This is the outer arm of a robot that stacks bags. Three parallel pivots lie on one line: rear arm at 0, front arm at 360 mm, wrist at 1,500 mm.

Each pivot has two opposed taper roller bearings, 40 × 80 × 19.75 mm, with the backs of their inner rings 63 mm from the mid-plane, and 8 mm seals ending at 73 mm. The forks leave 150 mm across, the wrist's 154. At the wrist, the nose must stay within 76 mm of the pivot.

The wrist pulls down with up to 3 kN, acceleration included, also when the arm lies level. Four cables and tubes, up to 8 mm thick, must run inside from beyond the second pivot to just short of the wrist, hidden from dust and snagging. 120 a year.

Three bearing bosses, a hollow inside and a depth that follows the bending make this a casting. At 120 a year, sand-cast ductile iron pays for its pattern; a weldment would need many pieces and long jigs.

The arm is 140 mm wide, and 144 deep at its ends, which keeps the noses at 72 mm radius. It deepens to 214 at a knee 318 mm along, near the second pivot, where bending peaks. Walls are 7 mm. At the cable window 465 mm along, I count only the two side walls, each about 170 mm deep: 3 kN × 1.035 m / 67,000 mm³ = 46 MPa.

Four windows of 70 × 56 mm hold the long core in the mould; two of them then pass the cables. Rubber grommets keep dust out of all four: two blank, two slit for the cables. Outer faces have 1.5° of draft. The bosses are 100 mm across outside and 96 in the hollow, and faced to 146 mm, at least 2 mm clear of the forks on each side, then bored 79.97 mm from each side for the bearings.

Six 6.6 mm holes through both side walls take the screws that hold the casting for machining. Left open, they let dust reach the cables through 12 openings. So after machining each opening gets a ribbed polyethylene push-in plug for a 6.6 mm hole, whose ribs grip in the 7 mm wall. Its head is at most 3 mm high: the forks pass 5 mm from the walls, which leaves 2 mm.

The part in CadQuery (millimetres):

```python
"""Forearm."""

import math
import cadquery as cq

FOREARM = 1500
SHORT_LINK = 360
LEAD_IN = 0.8
TAPER_OD = 80
TAPER_T = 19.75
CONE_BACK = 63
CUP_BACK, CUP_SEAT = CONE_BACK - TAPER_T, TAPER_OD - 0.03  # N7
BOSS_HALF = 73
HUB_BORE = 70
FOREARM_W, FOREARM_R, KNEE, CROWN, KEEL, FOREARM_WALL = 140, 72, (318, 142), 21, 7, 7
FOREARM_BOSS, CAST_DRAFT, CAST_FILLET = 100, 1.5, 2.5
WINDOWS, WINDOW = [(170, -1), (465, -1), (930, -1), (1385, 1)], (70, 56)  # core holes and cable ways: place, side
CLAMP_HOLE = 6.6
CLAMPS = [(x, side * 44) for x in (44, SHORT_LINK - 44, FOREARM - 44) for side in (-1, 1)]
FOREARM_PIVOTS = [(0, 0), (SHORT_LINK, 0), (FOREARM, 0)]


def polar(radius, angle, centre=(0, 0)):
    return centre[0] + radius * math.cos(math.radians(angle)), centre[1] + radius * math.sin(math.radians(angle))


def wrap(z, *discs):
    """The wire of a string drawn at height z round discs (x, y, radius), listed anticlockwise."""
    pairs = list(zip(discs, discs[1:] + discs[:1]))
    normals = [math.degrees(math.atan2(q[1] - p[1], q[0] - p[0]) - math.acos((p[2] - q[2]) / math.dist(p[:2], q[:2]))) for p, q in pairs]
    string = cq.Workplane("XY", origin=(0, 0, z)).moveTo(*polar(discs[0][2], normals[-1], discs[0]))
    for k, (p, q) in enumerate(pairs):
        turn = (normals[k] - normals[k - 1]) % 360
        string = (
            string.threePointArc(polar(p[2], normals[k - 1] + turn / 2, p), polar(p[2], normals[k], p))
            .lineTo(*polar(q[2], normals[k], q))
        )
    return string.close().val()


def disc(diameter, start, end, points):
    return cq.Workplane("XY", origin=(0, 0, start)).pushPoints(points).circle(diameter / 2).extrude(end - start)


def forearm_body(inset=0):
    """The forearm's outside, or with an inset its room: the rear arm's pivot at the origin, the wrist's along x, y up, parted in z = 0."""
    def profile(crown, keel, z):
        r, drop = FOREARM_R - inset - (crown + keel) / 2, (keel - crown) / 2
        return wrap(z, (0, drop, r), (FOREARM, drop, r), (KNEE[0], KNEE[1] - 200, 200 - inset - crown))
    side = FOREARM_W / 2 - inset
    edge = FOREARM_W / 2 - CROWN - 0.4 * inset
    lean = edge * math.tan(math.radians(CAST_DRAFT))
    crown = CROWN - 0.6 * inset
    sections = [profile(crown, KEEL, -side), profile(lean, lean, -edge), profile(0, 0, 0), profile(lean, lean, edge), profile(crown, KEEL, side)]
    return cq.Workplane(obj=cq.Solid.makeLoft(sections, True))


def forearm_core(reach=120):
    core = (
        forearm_body(FOREARM_WALL)
        .faces("|Z").edges().fillet(CAST_FILLET)
        # both noses are solid round their bosses
        .intersect(cq.Workplane("XY", origin=(FOREARM / 2, 0, 0)).box(FOREARM - 50, 400, 400))
        .cut(disc(FOREARM_BOSS - 4, -500, 500, FOREARM_PIVOTS))
    )
    for x, side in WINDOWS:
        window = (
            cq.Workplane("XZ", origin=(x, 0, 0))
            .rect(*WINDOW)
            .extrude(-side * reach)
            .edges("|Y").fillet(20)
        )
        core = core.union(window)
    return core


arm = (
    forearm_body()
    .union(disc(FOREARM_BOSS, -BOSS_HALF, BOSS_HALF, FOREARM_PIVOTS))
    .cut(forearm_core())
    .cut(disc(HUB_BORE, -500, 500, FOREARM_PIVOTS))
    .cut(disc(CLAMP_HOLE, -500, 500, CLAMPS))  # plugged in both walls after machining, against dust
)

# Bored seats, N7 for the bearings, with a lead-in at the mouth
for side in (-1, 1):
    arm = arm.cut(disc(CUP_SEAT, side * CUP_BACK, side * BOSS_HALF, FOREARM_PIVOTS))
arm = arm.faces("<Z or >Z").edges(cq.selectors.RadiusNthSelector(0)).chamfer(LEAD_IN)

result = arm
```
